- The fixed axle on which a plastic crank knob spins, on a fire monitor's hand crank.
- Datum: the crank's outer face.
- The knob has a 16 mm bore and a recess for a head, 22 mm across and 4 mm deep, at its outer end. It is 48 mm from the knob's foot to the recess floor and 52 mm overall.
- The crank's arm is 18 mm thick with a 10.5 mm hole. An M10x35 screw with a 2 mm washer comes through it from behind.
- 150 N of hand force, centred 35 mm out.
- The knob must turn freely when wet and gritty, and its end must be smooth to the palm.
- Two on each monitor: 2,000 a year.

With the screw coming from behind, the outer end can be a closed head with no screw in it. The thread is therefore in the foot: M10, 18 mm deep, for the 15 mm of screw that comes through washer and crank.

A plain head would give nothing to hold the spindle by while the screw is tightened or undone. At a friction of 0.15, each kN of clamping force drags the spindle round with about 1.0 Nm in the thread, while its foot, a ring of 6.35 mm mean radius, resists with only 0.95 Nm, so it could spin with the screw. The head therefore has two blind holes for a pin spanner, 4 mm across, 4 mm deep and 10 mm apart between centres, with their edges broken for the palm. They go 0.6 mm deeper than the head is thick, but stay 0.85 mm inside the shank's surface. Grit can settle in them, so they are picked clean before the spanner goes in.

The shank is 15.7 mm, which gives the knob 0.15 mm a side. The head's underside is 48.6 mm out, so the knob keeps 0.6 mm of end play however hard the screw is tightened, because the spindle and not the knob is clamped. The head, 21.6 mm across and 3.4 mm thick, fills the recess almost flush.

At the foot, 150 N x 35 mm = 5.3 Nm acts on a 15.7 mm shank with an M10 hole, about 17 MPa. That is light work for 6061, turned from bar and hard anodised so that the knob runs on a hard surface.

The model, in CadQuery:

```python
"""Knob spindle."""

import cadquery as cq

EDGE = 0.4
PITCH = 1.5
TAP_DEPTH = 18
KNOB_L = 52
SPINDLE_D = 16
SPINDLE_HEAD = 22
TAP_D = 10
SPANNER_D = 4
SPANNER_DEPTH = 4
SPANNER_SPAN = 10

r, head, under = SPINDLE_D / 2 - 0.15, SPINDLE_HEAD / 2 - 0.2, KNOB_L - 3.4

knob_end = (
    cq.Workplane("XY", origin=(0, 0, under))
    .circle(head)
    .extrude(KNOB_L - under)
    .edges()
    .chamfer(EDGE)
)

spindle = (
    cq.Workplane("XY")
    .circle(r)
    .extrude(under)
    .faces("<Z")
    .edges()
    .chamfer(EDGE)
    .union(knob_end)
)

# A blind tapped hole and its deeper core hole.
spindle = (
    spindle
    .faces("<Z").workplane(origin=(0, 0, 0))
    .hole(TAP_D - PITCH, TAP_DEPTH + 3 * PITCH)
    .faces("<Z").workplane(origin=(0, 0, 0))
    .hole(TAP_D, TAP_DEPTH)
)

# Two blind holes for a pin spanner, which holds the spindle while its screw is turned.
spindle = (
    spindle
    .faces(">Z").workplane(origin=(0, 0, 0))
    .pushPoints([(-SPANNER_SPAN / 2, 0), (SPANNER_SPAN / 2, 0)])
    .cskHole(SPANNER_D, SPANNER_D + 2 * EDGE, 90, SPANNER_DEPTH)
)

result = spindle
```
